- Inner half of a magnetic coupling. It turns a centrifuge spindle through a fixed barrier.
- Six magnets, 15 × 3 mm, must face six like ones on a 20 mm radius, 5 mm away, with poles alternating.
- Datum: spindle shoulder, z downward. Shank 7.98 mm; flat 3.2 mm from the axis, centred at z 3.5; groove for an 8 mm circlip, upper edge at z 8.5.
- Barrier face at z 12, with at least 0.8 mm of air. The outer magnets' faces lie at z 16.
- Room: a well of 33 mm radius; a fixed face 1 mm above the shoulder.
- Pull toward the barrier 80 N; torque 0.2 N m, up to 1 N m when slipping; 2,000 rpm.
- Vacuum, water and ethanol vapour, 80 °C.
- 300 a year.

The body behind the magnets should carry their flux from pole to pole, yet not rust in wet vapour. Ferritic stainless 430 does both; the common 300 grades are hardly magnetic.

It is a turned disc of 60 mm diameter and 11 mm height, which leaves 3 mm to the well and 1 mm to the barrier. Six pockets, 15.1 wide and 3 deep, set the magnets flush with the lower face. The steel between pockets is 4.9 mm wide.

The 80 N pull is taken by the circlip, not by friction. An 18 mm recess, 2.5 mm deep, sinks the clip below the face and leaves 8.5 mm of bore between clip and shoulder.

An M4 set screw on the spindle's flat carries the torque. Its radial hole runs between two magnets, 7.5 mm above the lower face, so it misses the pockets. The outer 16 mm is opened to 4.5 mm, and 10 mm of thread remains.

CAD program (build123d, mm):

```python
"""Magnet carrier. Here z runs upward from the lower face, which lies at z 11 in the brief."""

from math import cos, radians, sin
from build123d import *

CARRIER_R = 30
CARRIER_H = 11
MAGNET = (15, 3)
SET_SCREW_Z = 7.5
CLIP_RECESS = (18, 2.5)
UP = (Align.CENTER, Align.CENTER, Align.MIN)


def polar(r, angle):
    return r * cos(radians(angle)), r * sin(radians(angle))


def ring_of(r, count, start=0):
    return [polar(r, start + 360 * i / count) for i in range(count)]


MAGNETS = ring_of(20, 6, 30)


def sleeve(outer, bore, length):
    with BuildPart() as part:
        Cylinder(outer / 2, length, align=UP)
        if bore:
            Hole(bore / 2)
    return part.part


with BuildPart() as part:
    add(sleeve(2 * CARRIER_R, 8, CARRIER_H))
    with Locations(*MAGNETS):
        Hole(MAGNET[0] / 2 + 0.05, MAGNET[1])
    with Locations(Pos(CARRIER_R, 0, SET_SCREW_Z) * Rot(0, 90, 0)):
        CounterBoreHole(2, 2.25, 16, CARRIER_R)
    Hole(CLIP_RECESS[0] / 2, CLIP_RECESS[1])

result = part.part
```
